One per satellite, two a year: the link between a rotary actuator and the antenna boom that it swings out.

Measure from the hinge axis and the actuator's output face. That face is 78 mm across, with a pilot 40 mm in diameter and 3 mm high, and eight M5 threads on a 65 mm circle. The boom's main member is a 40 mm square tube of 6061 with a 3 mm wall. It runs straight away from the axis and starts 60 mm from it; its near side lies 10 mm in front of the output face. The screws are put in from the boom's side, after the boom has been welded.

The actuator gives 100 N m at its peak. The hinge's other end floats, so at launch this side alone takes up to 0.7 kN along the axis.

Between the output face and the tube there are exactly 10 mm, so a flat 10 mm plate fits. I cut it by laser from 6061-T6, which welds to the boom, and drill the bolt circle in a jig.

Round the axis it is an eye of 55 mm radius with a 40.2 mm hole for the pilot and eight 5.5 mm holes. The tube starts 60 mm out, so the screw heads stay free for a key.

From the eye the plate tapers to 56 mm at its end, 190 mm from the axis. It overlaps the tube by 130 mm and stands out at least 8 mm on each side, which gives the weld a ledge.

The plate is most loaded where the tube begins, where it is 94 mm wide. The 0.7 kN along the axis bend it with 700 × 0.06 = 42 N m, or 42,000 / (94 × 10² / 6) = 27 MPa. The actuator's 100 N m act in the plate's plane and add only about 7 MPa.

CAD program (build123d, mm):

```python
"""Boom drive lug."""

import math
from build123d import *

PLATE_T = 10
OUT_PCD = 65
OUT_PILOT = 40
XR_BOLTS = 8
TAIL_REACH = 190
CLEARANCE = {3: 3.4, 4: 4.5, 5: 5.5, 6: 6.6, 8: 9.0}
Z = Vector(0, 0, 1)


def on_circle(pcd, count, z=0, start=0):
    return [Rot(0, 0, start + 360 * k / count) * Pos(pcd / 2, 0, z) for k in range(count)]


def eye_outline(radius, *corners):
    """A round eye about the origin, with tangents to the first and the last of the corners, which run anticlockwise."""
    def touch(corner, side):
        angle = math.atan2(corner[1], corner[0]) + side * math.acos(radius / math.hypot(*corner))
        return radius * math.cos(angle), radius * math.sin(angle)
    first, last = touch(corners[0], -1), touch(corners[-1], 1)
    with BuildSketch() as outline:
        with BuildLine():
            Polyline(first, *corners, last)
            TangentArc(last, first, tangent=Vector(last) - Vector(corners[-1]))
        make_face()
    return outline.sketch


def holed(outline, *groups):
    """A flat outline less groups of round holes: (diameter, places)."""
    with BuildSketch() as sketch:
        add(outline)
        for d, places in groups:
            with Locations(*places):
                Circle(d / 2, mode=Mode.SUBTRACT)
    return sketch.sketch


def slab(outline, thickness):
    with BuildPart() as plate:
        extrude(outline, thickness, dir=Z)
    return plate.part


CENTRE = [Pos(0, 0, 0)]
OUTPUT_HOLES = ((OUT_PILOT + 0.2, CENTRE), (CLEARANCE[5], on_circle(OUT_PCD, XR_BOLTS)))


def boom_lug(*holes):
    return slab(holed(eye_outline(55, (TAIL_REACH, -28), (TAIL_REACH, 28)), *holes), PLATE_T)


result = boom_lug(*OUTPUT_HOLES)
```
